Five infrared sensors of a cleaning robot look out through a slot in its curved bumper. This part closes the slot. Sizes are from the robot's vertical axis and the slot's mid-height.

1. The slot is 13 mm high in a wall about 2 mm thick, whose outer skin has a radius of 147.3 mm. It runs round the front and ends 13 mm ahead of the axis on both sides, with round ends.
2. The sensors sit at radius 127.5 mm, at 14, 52, 90, 128 and 166 degrees (90 is straight ahead), each with two lenses 3.5 mm either side of its middle.
3. It passes infrared both ways and hides the sensors.
4. It takes knocks from furniture at 0.27 m/s with 1.5 kg behind them.
5. Behind the wall, space is free in to radius 141.5 mm up to 18 mm either side of straight ahead. Further round, ribs and screw posts of the bumper cross behind the slot; they end at radius 145 mm and back the part.
6. 60,000 a year.

Tinted polycarbonate suits both demands: it lets infrared through while looking dark, and it is tough enough for a part that meets chair legs. I mould it as one curved band, 12.8 mm high, which leaves 0.1 mm above and below in the slot for glue. Its two ends lie 13.7 mm ahead of the axis, 0.7 mm short of the slot's. Mouldings this deep vary by about 0.3 mm, band and bumper alike, so without play at the ends a long band in a short slot would stand proud at the front by up to 0.6 mm.

The outer face lies at radius 147.3 mm, flush with the skin, and the band is 2.3 mm thick at mid-height. Both faces fall away by 0.1 mm over 8 mm up and down, so the mould can part along the middle and open vertically.

A gate mark on the band's edge would foul the slot, and one on its face would show. So a small tab stands behind the band, 12 mm to one side of straight ahead, and takes the gate. It stands about 7 mm to the side of the nearest lens's axis and stays outside radius 142 mm.

The part in CadQuery (millimetres):

```python
"""Window. The origin lies on the robot's vertical axis, 43 mm below the slot's mid-height; y points straight ahead and z up."""

import math
import cadquery as cq

DRAFT = 0.6
WALL = 2
PLAY = 0.2
RADIUS = 147.5
BAND_END = 13.7  # the band's ends lie this far ahead of the robot's axis, 0.7 short of the slot's
WINDOW_Z = 43
WINDOW_H = 13
WINDOW_TOP, WINDOW_GATE = WINDOW_Z + (WINDOW_H - PLAY) / 2, (12, 143)  # the sprue stands on a tab behind the window, clear of the slot


def lean(height, angle=DRAFT):
    return abs(height) * math.tan(math.radians(angle))


def post(x, y, d, z0, z1):
    """A round boss from z0 to z1, of diameter d at z1 and wider at z0 by the draft."""
    high = z1 - z0
    return cq.Workplane(obj=cq.Solid.makeCone(d / 2 + lean(high), d / 2, high, cq.Vector(x, y, z0)))


def band(z, height, inner, outer):
    """A band round the nose with round ends."""
    # the seam lies at the rear
    ring = (
        cq.Workplane("YZ")
        .polyline([(-r, h) for r, h in inner + outer])
        .close()
        .revolve(360, (0, 0, 0), (0, 1, 0))
    )
    side = (
        cq.Workplane("YZ")
        .center((BAND_END + height / 2 + 200) / 2, z)
        .slot2D(200 - BAND_END + height / 2, height)
        .extrude(200, both=True)
    )
    return ring.intersect(side)


inner, outer, low, high = RADIUS - WALL - 0.5, RADIUS - 0.2, WINDOW_Z - 8, WINDOW_Z + 8
window = band(
    WINDOW_Z,
    WINDOW_H - PLAY,
    [(inner + 0.1, high), (inner, WINDOW_Z), (inner + 0.1, low)],
    [(outer - 0.1, low), (outer, WINDOW_Z), (outer - 0.1, high)],
)
tab = (
    cq.Workplane("XY", origin=(WINDOW_GATE[0], WINDOW_GATE[1] + 1.2, WINDOW_Z))
    .rect(1.6, 2.4)
    .extrude(WINDOW_TOP - WINDOW_Z, taper=DRAFT)
)
window = window.union(tab).union(post(*WINDOW_GATE, 2.4, WINDOW_Z, WINDOW_TOP))

result = window
```
